In a robot's shoulder and elbow, the cables leave the joint through a nylon tube that turns inside a fixed, hollow steel journal. This part goes between the two. It must:

- sit in the journal's 43 mm bore, which runs 32 mm inward from the flange face (the datum);
- steady the tube, 34 mm in outside diameter, which passes right through and turns by up to 276° at up to 355°/s;
- run for the robot's life without being greased, and not wear the nylon;
- centre a printed cable tray, whose 2 mm floor lies from 5 to 7 mm outside the datum and has a 47.4 mm hole;
- leave no step at that floor's upper face, where a cable bundle slides.

The only load is the sideways pull of the winding bundle. Each robot has two, so 600 are needed a year.

Acetal slides dry on nylon and doesn't score it, and at 0.1 m/s with only a cable's pull, wear is slight. The part is round throughout, so it is turned from bar, from both ends.

The body is 43.06 mm in diameter, a light press in the 43 mm bore. That alone won't hold it: for each degree of cooling acetal shrinks about 0.004 mm more than the steel, so 14 degrees use up the whole 0.06 mm, and a plain 47 mm collar could then slide out through the tray's hole into the bundle. So the first 4.8 mm of the collar, next to the flange, is 52 mm across; the tray, which is screwed to the journal afterwards, keeps the liner in with its floor, and it needs no screw of its own. The 0.2 mm left under the floor lets the printed tray seat on the journal. If the liner moves out by that much, the bundle meets only the slope of its chamfer. It reaches 18 mm into the journal. With the collar outside, the tube is guided over 25 mm, enough to keep it from tipping.

The bore is 35 mm. That leaves 0.5 mm all round the tube: a printed tube is never quite round, and it must not bind when the liner is squeezed by its press fit. The wall comes to 4 mm.

The collar stops against the flange face. Beyond its wide part it is 47 mm across, and it is 7 mm high in all, so it passes through the tray's hole with 0.2 mm to spare all round, centres the tray and ends level with its floor. The edges are chamfered by 0.5 mm.

The model, in FreeCAD:

```python
"""Journal liner. The journal's flange face, the brief's datum, is at z = 4; z points outward."""

import FreeCAD as App
import Part
from FreeCAD import Vector

GAP = 1
PLAY = 0.04
LEAD_IN = 0.5
PRESS = 0.03
FLOAT = 0.5
BEARINGS = {"6810": (50, 65, 7), "6902": (15, 28, 7), "6805": (25, 37, 7), "698": (8, 19, 6)}
SEAL_WIDE = 8
GUIDE_TUBE = 34
COIL_FLOOR = 11
COLLAR_FOOT = 52  # wider than the hole in the tray's floor, which keeps the liner in
COLLAR_FOOT_HIGH = 4.8  # 0.2 short of that floor
CHEEK_IN = 59
CHEEK_OUT = 71
JOURNAL_FLANGE = 84
JOURNAL_THICK = 4
JOURNAL_HOLE = 66
JOURNAL_BORE = 43
CHEEK_WEB = CHEEK_OUT - CHEEK_IN


def steps(rows, bores=()):
    """The half section of a turned piece from its outside and inside steps (diameter, from z, to z), with each outer corner chamfered."""
    outside = [Vector(d / 2, 0, z) for d, z0, z1 in rows for z in (z0, z1)]
    inside = [Vector(d / 2, 0, z) for d, z0, z1 in bores for z in (z0, z1)] or [Vector(0, 0, rows[0][1]), Vector(0, 0, rows[-1][2])]
    corners, profile = outside + inside[::-1], []
    for k, p in enumerate(corners):
        before, after = corners[k - 1] - p, corners[(k + 1) % len(corners)] - p
        edge = min(LEAD_IN, 0.4 * before.Length, 0.4 * after.Length)
        before.normalize()
        after.normalize()
        if p.x and before.cross(after).y > 0.5:
            profile += [p + before * edge, p + after * edge]
        else:
            profile.append(p)
    return profile


def journal_profile(flange, thick, hole, bore, web, bearing, before):
    """The half section of the steel journal that takes the liner; its flange runs from z = 0 to z = thick, and its bore right through."""
    d, _, wide = BEARINGS[bearing]
    end = -web - GAP - before - wide
    return steps([(d - PLAY / 2, end, -web), (hole - FLOAT, -web, 0), (flange, 0, thick)], [(bore, end, thick)])


JOURNAL = journal_profile(JOURNAL_FLANGE, JOURNAL_THICK, JOURNAL_HOLE, JOURNAL_BORE, CHEEK_WEB, "6810", SEAL_WIDE)
JOURNAL_END = min(p.z for p in JOURNAL)
JOURNAL_LINER = steps([(JOURNAL_BORE + 2 * PRESS, JOURNAL_END / 2, JOURNAL_THICK), (COLLAR_FOOT, JOURNAL_THICK, JOURNAL_THICK + COLLAR_FOOT_HIGH),
                       (JOURNAL_BORE + 4, JOURNAL_THICK + COLLAR_FOOT_HIGH, COIL_FLOOR)], [(GUIDE_TUBE + 1, JOURNAL_END / 2, COIL_FLOOR)])
profile = JOURNAL_LINER

face = Part.Face(Part.makePolygon(profile + profile[:1]))
result = face.revolve(Vector(0, 0, 0), Vector(0, 0, 1), 360)
Part.show(result)
```
